- Outer case of a motorised robot joint with a strain wave gear. Depths are measured back from the joint's output face.
- From the front it takes a slewing ring and the gear's toothed ring, both 91 mm across. The toothed ring seats 26 mm deep. It is glass-filled nylon, 7 mm thick. The gear's thin cup, 58 mm across, turns inside it and ends at the same depth.
- The output flange turns in the front 7 mm of the same bore. The part bolted to it starts at the output face, and the case must clear it.
- From the back it takes the motor's carrier, also 91 mm across, which seats at 48 mm. The case ends at 56.
- The motor comes in with the carrier, in a sleeve 65 mm across. Its windings, 43 mm inside, reach forward to 30 mm deep, and its rotor to 34.5.
- A bearing of 24 x 5 mm for the rotor sits on the axis from 28 to 33 mm deep, entered from the back, and needs a little end float.
- Six M3 screws clamp carrier, case and gear together, 41 mm from the axis, every 60 degrees from 30. Two 4 mm dowels stand on the same circle at 42 and 222 degrees.
- A sensor lead passes 35 mm from the axis at 120 degrees; its plug needs 6 mm.
- A coloured ring, 95 mm inside, covers the front 16 mm.
- Peak torque 50 N m. The motor's heat must leave through this case.
- At most 101 mm across; four a year.

Heat rules out plastic here: the only way out for it is from the carrier's rim through this wall to the air. The bearing seat and the screws' preload also want a material that doesn't creep. So it is 6061, turned from both ends and black anodised.

A web between gear and motor does most of the work. It stops the gear's ring at 26 mm and carries the rotor bearing in a central boss. The seat there is 5.15 mm deep for a 5 mm bearing, which leaves 0.15 mm for end float. It is 24 H7 across (24.00 to 24.02 mm), measured after anodising, so that the bearing can slide. A press fit of 23.99 mm would be up to 0.01 mm tight on the 24 mm bearing and hold it fast.

The two dowels take the torque: 50 / (2 x 0.041) = 610 N each. They and the screws run through solid lobes from web to carrier, so within the case the clamping goes straight through metal. The gear's nylon ring stands in the same stack and creeps, so the screws will lose some preload; the dowels carry the torque without it. Between the lobes I mill the motor's room out to a 4.5 mm wall, to save weight at every joint. The outside is 99 mm, stepped down to 95 at the front for the coloured ring.

The model, in CadQuery:

```python
"""Large housing. z = 0 is the joint's output face, and depths run toward -z. The case starts 1 behind that face."""

import math
import cadquery as cq

CLEARANCE = {2.5: 2.9, 3: 3.4, 4: 4.5, 5: 5.5, 6: 6.6, 8: 9}
MODULE = 56
TIE_SCREWS = tuple(range(30, 360, 60))
TIE_DOWELS = (42, 222)
LEAD_ANGLE = 120
SPLINE = -26
WEB = -29.5
BOSS = -33
CARRIER = -48
HOUSING = 49.5
BAND = 16
STEP = 47.5
POCKET = 45.5
TIE = 41
CUP = 29
LEAD = 35
ROTOR_BEARING = (15, 24, 5)
MOTOR_ROOM = TIE - 5


def polar(r, angle):
    return r * math.cos(math.radians(angle)), r * math.sin(math.radians(angle))


def broken(points):
    """A profile whose corners (r, z, chamfer) are chamfered."""
    out = []
    for k, (r, z, *size) in enumerate(points):
        for near in (points[k - 1], points[(k + 1) % len(points)]) if size else ():
            share = size[0] / math.dist((r, z), near[:2])
            out.append((r + (near[0] - r) * share, z + (near[1] - z) * share))
        out += [] if size else [(r, z)]
    return out


def housing_profile():
    """The rotor bearing slides in its seat, which is 0.15 deeper than the bearing and 24 H7 after anodising, drawn at mid-limit."""
    seat, shoulder = ROTOR_BEARING[1] / 2 + 0.005, BOSS + ROTOR_BEARING[2] + 0.15
    return [(POCKET, -1, 0.5), (STEP, -1, 0.5), (STEP, -BAND), (HOUSING, -BAND), (HOUSING, -MODULE, 0.4),
            (POCKET + 0.05, -MODULE, 0.4), (POCKET + 0.05, CARRIER), (MOTOR_ROOM, CARRIER), (MOTOR_ROOM, BOSS), (seat, BOSS, 0.3),
            (seat, shoulder), (10.25, shoulder), (10.25, SPLINE - 0.6), (CUP + 1, SPLINE - 0.6), (CUP + 1, SPLINE), (POCKET, SPLINE)]


GEAR_DOWEL = 4
LEAD_HOLE = 6
BOSS_R = 14.5
LOBE_R = 4.6
LOBE_BLEND = 5.2


def lobe(screw, dowel=None):
    """The material round a tie screw, stretched along the tie circle to its dowel."""
    base = cq.Workplane("XY", origin=(0, 0, WEB))
    if dowel is None:
        outline = base.center(TIE, 0).circle(LOBE_R)
    else:
        span, inner, outer = dowel - screw, TIE - LOBE_R, TIE + LOBE_R
        outline = (
            base.moveTo(outer, 0)
            .threePointArc(polar(outer, span / 2), polar(outer, span))
            .tangentArcPoint(polar(inner, span), relative=False)
            .threePointArc(polar(inner, span / 2), (inner, 0))
            .tangentArcPoint((outer, 0), relative=False)
            .close()
        )
    return outline.extrude(CARRIER - WEB).rotate((0, 0, 0), (0, 0, 1), screw)


def housing_pocket():
    """The motor's room, round a lobe at each tie screw and its dowel."""
    base = cq.Workplane("XY", origin=(0, 0, WEB))
    pocket = base.circle(POCKET - 0.5).extrude(CARRIER - WEB)
    for screw in TIE_SCREWS:
        dowel = next((a for a in TIE_DOWELS if 0 < a - screw < 30), None)
        pocket = pocket.cut(lobe(screw, dowel))
    pocket = (
        pocket.edges("|Z")
        .filter(lambda e: math.hypot(e.Center().x, e.Center().y) > POCKET - 0.51 and abs(e.Center().y) > 1)
        .fillet(LOBE_BLEND)
    )
    boss = cq.Workplane("XY", origin=(0, 0, WEB)).circle(BOSS_R).extrude(CARRIER - WEB)
    return pocket.cut(boss)


housing = (
    cq.Workplane("XZ")
    .polyline(broken(housing_profile()))
    .close()
    .revolve(360, (0, 0, 0), (0, 1, 0))
    .cut(housing_pocket())
)

housing = (
    housing.copyWorkplane(cq.Workplane("XY", origin=(0, 0, SPLINE)))
    .pushPoints([polar(TIE, a) for a in TIE_SCREWS])
    .hole(CLEARANCE[3], SPLINE - CARRIER)
    .pushPoints([polar(TIE, a) for a in TIE_DOWELS])
    .hole(GEAR_DOWEL, SPLINE - CARRIER)
    .pushPoints([polar(LEAD, LEAD_ANGLE)])
    .hole(LEAD_HOLE, SPLINE - WEB)
)

result = housing
```
